In a robotic mower this part carries the blade motor, slides on two upright rods and keeps water from the motor. Millimetres from the spindle axis and the blades' plane; y astern.
- Motor: 57 diameter, 60 long, standing at z 37.5; boss 25, four M4 screws on a 38 circle, ring gasket 47 x 53.2 x 1.5.
- Rods at (±38, 74), each with a linear ball bearing 15 x 45, top at z 154, kept by a washer whose screw is 12.5 nearer the middle.
- It rests on a carriage at z 131, round a post of 8.7 at (0, 78).
- Below, at z 34, a bellows flange and a shield; four screws on a 72 circle. Bellows folds start at radius 44.5.
- The motor's 5 mm lead leaves forward, over a fixed ring that comes up to z 125.
- Ground knocks push upward as far as 106 ahead of the axis.
- 30,000 a year.

Motor, bearings and seals need one rigid, watertight piece with seats in several directions. I mould it in glass-filled PP: stiff enough at 3.2 mm wall, and its size doesn't change in the wet.

The cup is 84 mm across at its foot and widens slightly upward for the mould, inside the bellows. The motor stands on a 3.5 mm floor. A groove 1.17 mm deep squeezes its gasket by a fifth, outside the screws. The four shield screws enter blind bosses from below, so they open no path for water.

A 4 mm arm at the top reaches back to the rods. Knocks ahead of the spindle bend it, so each bearing sits in a long sleeve with a gusset, and two ribs stiffen the arm between them. Six lands in each sleeve grip the bearing, which needs less exact moulding than a full bore.

A notch in the front rim, with its floor at z 127, carries the lead over the fixed ring.

The model, in CadQuery:

```python
"""Motor cup."""

from math import cos, radians, sin, tan
import cadquery as cq

BOSS, PILOT, CLEAR = 8.6, 3.1, 4.5  # for 3.9 thread-forming screws
WALL_R = 1.5
THIN_R = 1.2
ROOT_R = 0.9
GASKET_T = 1.5
CUT_Y = 142
CUP_R, CUP_Z, CUP_TOP, CUP_WALL, ARM_T, MOTOR_BOLT_R, SHIELD_SCREW_R = 42, 34, 135, 3.2, 4, 19, 36
RODS = [(38, 216), (-38, 216)]
FLOAT_POST_Y = 220
UP = cq.Vector(0, 0, 1)


def around(r, count, start=0):
    return [(r * cos(radians(start + 360 * k / count)), r * sin(radians(start + 360 * k / count))) for k in range(count)]


def whole(half):
    """A plan from its left half."""
    return [*half, *((-x, *rest) for x, *rest in half[::-1])]


def outline(corners, z=0, grow=0):
    """Convex corners (x, y, radius), counter-clockwise, as a rounded wire that stands out by grow."""
    points, bends = [cq.Vector(x, y, z) for x, y, _ in corners], []
    for k, p in enumerate(points):
        a, b = (p - points[k - 1]).normalized(), (points[(k + 1) % len(points)] - p).normalized()
        r = corners[k][2] and corners[k][2] + grow
        p = p + (a.cross(UP) + b.cross(UP)) * (grow / (1 + a.dot(b)))
        run = r * a.cross(b).z / (1 + a.dot(b))
        bends.append((p - a * run, a, p + b * run, r))
    edges = []
    for k, (start, way, end, r) in enumerate(bends):
        if r:
            edges.append(cq.Edge.makeTangentArc(start, way, end))
        edges.append(cq.Edge.makeLine(end, bends[(k + 1) % len(bends)][0]))
    return cq.Wire.assembleEdges(edges)


def block(w, h, x, y, z0, z1, draft):
    """A drafted rectangular block: w by h at z0, narrowing toward z1 (widening, if the draft is negative)."""
    slim = 2 * abs(z1 - z0) * tan(radians(draft))
    return (
        cq.Workplane("XY", origin=(x, y, z0))
        .rect(w, h)
        .workplane(offset=z1 - z0)
        .rect(w - slim, h - slim)
        .loft(ruled=True)
    )


def pegs(points, z0, z1, d, draft):
    """Drafted pins: diameter d at z0, narrowing toward z1 (widening, if the draft is negative)."""
    (low, r0), (high, r1) = sorted([(z0, d / 2), (z1, d / 2 - abs(z1 - z0) * tan(radians(draft)))])
    cone = cq.Solid.makeCone(r0, r1, high - low, cq.Vector(0, 0, low), UP)
    return cq.Workplane("XY").pushPoints(points).eachpoint(lambda loc: cone.moved(loc))


def bosses(points, tip, root, d=BOSS):
    return pegs(points, tip, root, d, -0.75)


def pilots(points, mouth, floor, d=PILOT):
    return pegs(points, mouth, floor, d, 0.55)


def holes(points, z0, z1, d):
    return cq.Workplane("XY", origin=(0, 0, z0)).pushPoints(points).circle(d / 2).extrude(z1 - z0)


def turned(profile):
    """A profile of (radius, z) revolved about z."""
    return cq.Workplane("XZ").polyline(profile).close().revolve(360, (0, 0, 0), (0, 1, 0))


def hollows(part, where, least=30):
    """The edges where faces meet in a hollow, picked by their middles."""
    solid, found = part.solids().val(), []
    for edge in solid.Edges():
        p = edge.positionAt(0.5)
        if not where(p):
            continue
        faces = edge.ancestors(solid, "Face").Faces()
        if len(faces) == 2:
            a, b = (face.normalAt(p).normalized() for face in faces)
            # beside a hollow edge there is material, beside a ridge there is none
            if a.getAngle(b) > radians(least) and solid.isInside(p + (a - b) * 0.02):
                found.append(edge)
    return part.newObject(found)


SQUEEZED = GASKET_T - 0.33  # a rubber gasket as fitted
SHIELD_HOLES = around(SHIELD_SCREW_R, 4, 45)
MOTOR_HOLES = around(MOTOR_BOLT_R, 4)
BUSH_D, BUSH_L, BUSH_TOP = 15, 45, CUP_TOP + 19  # LM8LUU
SLEEVES = [(x, y - CUT_Y) for x, y in RODS]
KEEPERS = [(s * (RODS[0][0] - 12.5), RODS[0][1] - CUT_Y) for s in (1, -1)]  # a washer laps the rim of each bearing
CUP_FLOOR = CUP_Z + 3.5
NOTCH_Z = CUP_TOP - 8  # the notch's floor holds the motor's lead over the clamp ring at the lowest cut


def cup_body(wall=0):
    return pegs([(0, 0)], CUP_Z + (CUP_FLOOR - CUP_Z) * wall / CUP_WALL, CUP_TOP + wall, 2 * (CUP_R - wall), -0.75)


arm_z, post = CUP_TOP - ARM_T, FLOAT_POST_Y - CUT_Y

# Cup and arm
arm = whole([(42, 0, 0), (50, 66, 10), (50, 87, 11)])
cup = cup_body().union(
    cq.Workplane(obj=cq.Solid.makeLoft([outline(arm, CUP_TOP), outline(arm, arm_z, -ARM_T * tan(radians(2)))], True))
)
cup = hollows(cup, lambda p: abs(p.z - arm_z) < 0.01).fillet(WALL_R)

# Sleeves, ribs and keeper bosses
for z in (BUSH_TOP - BUSH_L - 2, BUSH_TOP):
    cup = cup.union(pegs(SLEEVES, CUP_TOP, z, BUSH_D + 6.4, 0.75))
for s in (1, -1):
    cup = cup.union(block(3, 44, s * 16, 62, CUP_TOP - 1, CUP_TOP + 4, 0.6))
cup = cup.union(bosses(KEEPERS, BUSH_TOP, CUP_TOP - 1, BOSS - 0.6))
for x, y in SLEEVES:  # gussets
    cup = cup.union(
        cq.Workplane("XY", origin=(x, y - 32, CUP_TOP - 1))
        .rect(3.2, 48)
        .workplane(offset=BUSH_TOP - CUP_TOP)
        .center(0, 32 - 10.4)
        .rect(2.6, 4)
        .loft(ruled=True)
    )
cup = hollows(cup, lambda p: abs(p.z - arm_z) < 0.01 or CUP_TOP - 0.1 < p.z < BUSH_TOP - 4).fillet(ROOT_R)

# Inside of the cup
cup = cup.cut(cup_body(CUP_WALL)).union(bosses(SHIELD_HOLES, CUP_Z + 13.5, CUP_FLOOR - 1))
cup = hollows(cup, lambda p: p.z < CUP_Z + 13).fillet(THIN_R)

# Bearing seats
seat = turned([(0, -BUSH_L - 6), (5, -BUSH_L - 6), (5, -BUSH_L), (BUSH_D / 2 - 0.04, -BUSH_L), (BUSH_D / 2 - 0.04, -0.5), (BUSH_D / 2 + 0.4, 0), (0, 0)])
slot_end = BUSH_D / 2 + 0.3
slot = block(slot_end - 5, 5.6, (slot_end + 5) / 2, 0, -BUSH_L, 0, -0.6)
for k in range(6):  # six lands grip each bearing
    seat = seat.union(slot.rotate((0, 0, 0), (0, 0, 1), 60 * k))
for x, y in SLEEVES:
    cup = cup.cut(seat.translate((x, y, BUSH_TOP)))

# Holes and the notch for the motor's lead
cup = (
    cup.cut(holes([(0, post)], arm_z, CUP_TOP, 9.6))
    .cut(holes([(0, 0)], CUP_Z, CUP_FLOOR, 25.1))
    .cut(holes(MOTOR_HOLES, CUP_Z, CUP_FLOOR, CLEAR))
    .cut(pilots(SHIELD_HOLES, CUP_Z, CUP_Z + 11))
    .cut(pilots(KEEPERS, BUSH_TOP, CUP_TOP))
    .cut(block(14, 12, 0, -CUP_R, NOTCH_Z, CUP_TOP + 1, -4))
)

# Groove of the motor's gasket, outside its screws
cup = cup.cut(turned([(22.6, CUP_FLOOR), (22.7, CUP_FLOOR - SQUEEZED), (27.5, CUP_FLOOR - SQUEEZED), (27.6, CUP_FLOOR)]))

result = cup
```
